- Job: the coloured face of a toy robot. It frames the screen and camera, and carries both.
- Datum: z from the desk, x from the middle, y from the body's centre with the face toward −y.
- Front shell: a rebate 66 by 50.6, corners R7.4, centred at z 81.9, with a tab 16.8 wide up to z 115.4. Ledge at y −34, with an opening through it of 48.6 by 43.6, centred at z 81, that runs on up behind the whole tab; shell front at y −36, its top at z 119.2, falling to 118.6 at the front, where the edge is rounded R8. Screws of 2 mm come from behind at x ±29, z 62.5 and 100.5, through seats at y −29.5, each the floor of a cup 4.9 across that is open to the ledge.
- Window pane: 35.4 by 38 by 1, centred at z 81. Lit picture 27.7 square, centred at z 81.9.
- Display: front at y −30.7. Its bracket bears at y −28.4, with 2 mm screws at x ±21.2, z 68 and 94.
- Camera: barrel 8.8, body 10 square, z 108.1, under a cover 8.7 across and 0.5 thick.
- Window and lens must not scratch when the toy lies on its face.
- 50,000 a year.

Scratches decide the depth of everything here. The pane seats 3.1 mm behind the face, at the bottom of a recess whose sides slope in to an opening of 31.2 by 30.3 mm. That opening clears the 27.7 mm picture all round. A ring 11.8 mm across stands 1 mm proud round the lens, and the cover sits 0.6 mm behind its rim.

The plate is moulded in ABS, 1.8 mm thick, and leaves an even 0.4 mm seam in the rebate. The camera's tab bends back at the top to follow the shell's rounded edge.

Behind, a fence locates the pane and two cheeks locate the camera. Eight bosses, 4.6 mm across, take the bracket's screws and the shell's. Their pilots run 0.6 mm into the plate and still leave 1.2 mm in front, so no visible face needs a screw.

The part in build123d (millimetres):

```python
"""Face plate."""

from build123d import *

WALL = 1.8
RIB = 1.2
DRAFT = 1.0
FINE_DRAFT = 0.5
BOSS_D = 4.6
PILOT_D = 1.65
FOAM_FITTED = 1.0
BODY_TOP = 119.2
BODY_D = 72.0
EDGE_R = 8.0
FRONT_Y = -BODY_D / 2
PLATE_W = 65.2
PLATE_H = 49.8
PLATE_R = 7.0
TAB_W, TAB_TOP, TAB_R = 16.0, 115.0, 6.0
PLATE_Y = FRONT_Y + 0.2
LEDGE_Y = PLATE_Y + WALL
SCREEN_Z, SCREEN_W, SCREEN_H, SCREEN_R = 81.9, 31.2, 30.3, 1.7
RECESS_Z, RECESS_W, RECESS_H, RECESS_R, RECESS_DEPTH = 79.9, 39.6, 38.2, 3.5, 2.4
CAMERA_Z, LENS_D, BEZEL_D, BEZEL_H = 108.1, 9.0, 11.8, 1.0
PANE_W, PANE_H, PANE_T, PANE_Z = 35.4, 38.0, 1.0, 81.0
PANE_Y = PLATE_Y + RECESS_DEPTH + 0.7
DISPLAY_T = 2.3
DISPLAY_Y = PANE_Y + PANE_T + FOAM_FITTED
BRACKET_Y = DISPLAY_Y + DISPLAY_T
CAMERA_W = 10.0
BRACKET_SCREWS = [(s * 21.2, z) for z in (68.0, 94.0) for s in (1, -1)]
PLATE_SCREWS = [(s * 29.0, z) for z in (62.5, 100.5) for s in (1, -1)]
PLATE_BOSS_H = 4.5
BASE_Z = 47.5
CUT = Mode.SUBTRACT
WAYS = {"+X": (1, 0, 0), "-X": (-1, 0, 0), "+Y": (0, 1, 0), "-Y": (0, -1, 0), "+Z": (0, 0, 1), "-Z": (0, 0, -1)}


def on(way, level, sketch):
    """The sketch at that level, facing that way. Across X it reads (y, z), across Y (x, z), across Z (x, y)."""
    plane = {"X": Plane.YZ.offset(level), "Y": Plane.XZ.offset(-level), "Z": Plane.XY.offset(level)}[way[1]]
    faces = [plane * face for face in sketch.faces()]
    return [face if face.normal_at().dot(Vector(WAYS[way])) > 0 else -face for face in faces]


def extrude_drafted(faces, depth, angle, mode=Mode.ADD):
    """Extrudes the faces the way they look; the sides lean in by the angle."""
    solids = []
    for face in faces:
        way = face.normal_at()
        solid = Solid.extrude(face, way * depth)
        sides = [side for side in solid.faces() if abs(side.normal_at().dot(way)) < 0.01]
        solids.append(solid.draft(sides, Plane(face.center(), z_dir=way), angle))
    add(solids, mode=mode)


def discs(d, *spots):
    with BuildSketch() as sketch:
        with Locations(*spots or [(0, 0)]):
            Circle(d / 2)
    return sketch.sketch


def rects(w, h, *spots, r=0, turn=0):
    with BuildSketch() as sketch:
        with Locations(*spots or [(0, 0)]):
            RectangleRounded(w, h, r, rotation=turn) if r else Rectangle(w, h, rotation=turn)
    return sketch.sketch


def span(u0, u1, v0, v1, r=0):
    return rects(abs(u1 - u0), abs(v1 - v0), ((u0 + u1) / 2, (v0 + v1) / 2), r=r)


def both(u, v):
    return (u, v), (-u, v)


def tab_outline(grow=0):
    return span(-TAB_W / 2 - grow, TAB_W / 2 + grow, SCREEN_Z + 10, TAB_TOP + grow, r=TAB_R + grow)


def face_outline(grow=0):
    with BuildSketch() as sketch:
        add(rects(PLATE_W + 2 * grow, PLATE_H + 2 * grow, (0, SCREEN_Z), r=PLATE_R + grow))
        add(tab_outline(grow))
        nooks = [v for v in sketch.vertices() if abs(v.Y - SCREEN_Z - PLATE_H / 2 - grow) < 0.01 and abs(v.X) < TAB_W]
        fillet(nooks, max(1.6 - grow, 0.6))
    return sketch.sketch


def face_profile():
    """The front of the shell seen from the side."""
    with BuildSketch() as sketch:
        add(span(PLATE_Y, 0, BASE_Z, BODY_TOP - 0.7))
        fillet(sketch.vertices().group_by(Axis.Y)[-1].sort_by(Axis.X)[0], EDGE_R - 0.2)
    return sketch.sketch


rim_y, camera = PLATE_Y + RECESS_DEPTH, (0, CAMERA_Z)
window = rects(SCREEN_W, SCREEN_H, (0, SCREEN_Z), r=SCREEN_R)
fence = rects(PANE_W + 0.4 + 2 * RIB, PANE_H + 0.4 + 2 * RIB, (0, PANE_Z), r=2)
with BuildPart() as plate:
    extrude(on("-Y", LEDGE_Y, face_outline()), WALL)
    # the camera's tab bends back with the shell's rounded edge
    extrude(on("+Y", LEDGE_Y, tab_outline() - span(-TAB_W, TAB_W, 0, CAMERA_Z + CAMERA_W / 2 + 0.3)), 1)
    extrude(on("+X", -PLATE_W, face_profile()), 2 * PLATE_W, mode=Mode.INTERSECT)
    front = [face for face in plate.faces() if face.normal_at().Y < -0.5]
    fillet([e for face in front for e in face.edges() if sum(e in other.edges() for other in front) == 1], 0.3)
    # seat and fence of the window
    extrude_drafted(on("+Y", LEDGE_Y, fence), PANE_Y + PANE_T + FOAM_FITTED - LEDGE_Y, DRAFT)
    extrude(on("+Y", PANE_Y, rects(PANE_W + 0.4, PANE_H + 0.4, (0, PANE_Z), r=1)), 3, mode=CUT)
    # the recess slopes in to the screen
    loft([*on("+Y", PLATE_Y, rects(RECESS_W, RECESS_H, (0, RECESS_Z), r=RECESS_R)), *on("+Y", rim_y, window)], mode=CUT)
    extrude(on("+Y", rim_y, window), 2, mode=CUT)
    fillet(max(plate.faces().sort_by(Axis.Y)[0].inner_wires(), key=lambda w: w.length).edges(), 2.5)
    # camera ring, and cheeks for the camera
    extrude(on("-Y", LEDGE_Y, discs(BEZEL_D, camera)), WALL + BEZEL_H)
    fillet(plate.faces().sort_by(Axis.Y)[0].edges(), 0.5)
    extrude(on("-Y", LEDGE_Y, discs(LENS_D, camera)), WALL + BEZEL_H, mode=CUT)
    chamfer(plate.faces().sort_by(Axis.Y)[0].inner_wires()[0].edges(), 0.6)
    extrude_drafted(on("+Y", LEDGE_Y, rects(1.1, 5, *both(CAMERA_W / 2 + 0.85, CAMERA_Z))), 4.4, FINE_DRAFT)
    # bosses
    for spots, top in ((BRACKET_SCREWS, BRACKET_Y), (PLATE_SCREWS, LEDGE_Y + PLATE_BOSS_H)):
        extrude_drafted(on("+Y", LEDGE_Y, discs(BOSS_D, *spots)), top - LEDGE_Y, DRAFT)
        extrude_drafted(on("-Y", top, discs(PILOT_D, *spots)), top - LEDGE_Y + 0.6, FINE_DRAFT, mode=CUT)

result = plate.part
```
